This is the straight member between two cast steel eyes; together they form a rod that keeps a robot's wrist level. The eyes' pivots are 1,350 mm apart. Each eye has a blind round socket, 38.2 mm in bore and 20 mm deep, facing the other, and the socket floors are 1,230 mm apart. The eyes are welded on in a jig.

Load is 14 kN along the axis, in push and pull, reversing with every stroke of the arm. Stretch must stay below 0.2 mm, or the tool tilts noticeably. The rod hangs in the open beside the arm, in a dusty hall. We build 800 robots a year with one each.

The eyes are made for 38 mm outside diameter. A tube puts its metal where it resists buckling, so this is drawn S355 tube, sawn to 1,224 mm.

The welds set the wall. For the stretch limit alone 5 mm would do: the section is then 518 mm², and 14 kN gives 27 MPa and 0.16 mm. A 3 mm wall would stretch 0.25 mm. But push and pull together swing the stress at 5 mm by 54 MPa, and a tube fillet-welded into a socket bears 40 MPa for two million cycles, so at 54 it may crack after some 800,000.

So the wall is 8 mm, and the tube is butt-welded to the eyes with full penetration. The section is 754 mm² and the swing 37 MPa, and such a weld bears about 52 MPa without end. The rod stretches 0.11 mm. As a strut over 1,350 mm the tube buckles at about 103 kN, over seven times the load.

This asks a change of the eyes' designer: in place of each socket, a flat 38 mm shoulder where its floor is, with a spigot 21.5 mm across and 15 mm long that enters the tube and backs the weld. The tube stops 3 mm short of each shoulder, and its ends are bevelled at 45 degrees down to a 1 mm edge, so that the weld reaches the spigot. The robot's lower levelling rod is welded to the same eyes, so its designer is asked for the same wall and ends.

The spigots are solid, so welding seals the tube. A 5 mm hole through one wall, 57 mm from an end, lets the air escape.

The part in OpenSCAD (millimetres):

```openscad
// Upper rod.

$fn = 96;

UPPER_L = 1350;
ROD_D = 38;
ROD_WALL = 8;
EYE_SHOULDER = 60;  // from an eye's pivot to the face that the tube is welded to
WELD_GAP = 3;       // root gap at each shoulder
WELD_EDGE = 1;      // what the bevel leaves of the wall

VENT_D = 5;
VENT_Z = 120;

start = EYE_SHOULDER + WELD_GAP;
end = UPPER_L - EYE_SHOULDER - WELD_GAP;

module tube() {
    r = ROD_D / 2;
    bore = r - ROD_WALL;
    bevel = ROD_WALL - WELD_EDGE;  // bevels for the butt welds
    rotate_extrude()
        polygon([
            [bore, start],
            [r - bevel, start],
            [r, start + bevel],
            [r, end - bevel],
            [r - bevel, end],
            [bore, end]
        ]);
}

// lets the air out while welding
module vent() {
    translate([ROD_D / 2 - ROD_WALL - 1, 0, VENT_Z])
        rotate([0, 90, 0])
            cylinder(d = VENT_D, h = ROD_WALL + 2);
}

difference() {
    tube();
    vent();
}
```
